- Runs along each side of a laser cutter's lid, underneath. It closes a slot and holds the rubber studs on which the shut lid lies.
- Datum: machine middle (x), front face (y), floor (z); right side given, the left is its mirror image.
- Slot: from a steel rib's face at x = 886.5 to a side plate at x = 898.5. The lid's rear fold is at y = 982; its front corner curves away ahead of y = 50.
- Housing top: z = 1095, from x = 890 outward.
- Studs: 8 diameter, 2 high under the plate, with a barbed stem for a 4 mm hole in 3 mm metal.
- The lid weighs 33 kg; its hinges are at y = 985, and gas springs take part of the weight.
- 600 a year.

The slot is 12 mm wide and the studs want 3 mm of metal, so 12 x 3 flat bar in S235 fits without any cutting along its length. It is sawn to 928 mm, from y = 52 to 980, and welded to rib and side plate. Its underside then lies at z = 1097, 2 mm above the housing.

Four 4 mm holes take the studs. They sit 1.5 mm off the bar's centre line, at x = 894, because an 8 mm stud there covers x = 890 to 898 and stands wholly on the housing.

They are spaced 175 mm apart from y = 75 to 600. The hinges carry the rear, so the studs belong toward the nose. If the springs took nothing, 33 kg over eight studs would be about 40 N each. The bar is coated with the lid before the studs are pushed in.

The model, in build123d:

```python
"""Lid sole, the right one. The origin is the bar's middle, which lies at x = 892.5, y = 516, z = 1098.5 in the machine; here x runs to the machine's rear, y toward its middle and z up."""

from build123d import *

UP = (0, 0, 1)
DOWN = (0, 0, -1)
RIGHT = (1, 0, 0)
BACK = (0, 1, 0)
ON = (Align.CENTER, Align.CENTER, Align.MIN)
SKIN = 1.5
MIDDLE = 900
SOLE_W = 12
SOLE_T = 3
SOLE_Y = (52, 980)
SOLE_X = MIDDLE - SKIN - SOLE_W / 2
BUMPER_X = 894
BUMPER_Y = [75 + 175 * k for k in range(4)]
BUMPER_HOLE = 4


def at(x=0, y=0, z=0, up=UP, across=None):
    """A place whose z points along up and whose x points along across."""
    return Location(Plane((x, y, z), x_dir=across or (RIGHT if abs(up[0]) < 0.5 else BACK), z_dir=up))


def rounds(points, d, length, way=UP, mode=Mode.ADD):
    """Cylinders that start at points and run along way."""
    with Locations(*[at(*p, up=way) for p in points]):
        Cylinder(d / 2, length, align=ON, mode=mode)


def bores(points, d, depth, way=DOWN):
    rounds(points, d, depth, way, Mode.SUBTRACT)


with BuildPart() as sole:
    Box(SOLE_Y[1] - SOLE_Y[0], SOLE_W, SOLE_T)
    bores([(y - sum(SOLE_Y) / 2, SOLE_X - BUMPER_X, SOLE_T / 2) for y in BUMPER_Y], BUMPER_HOLE, SOLE_T)

result = sole.part
```
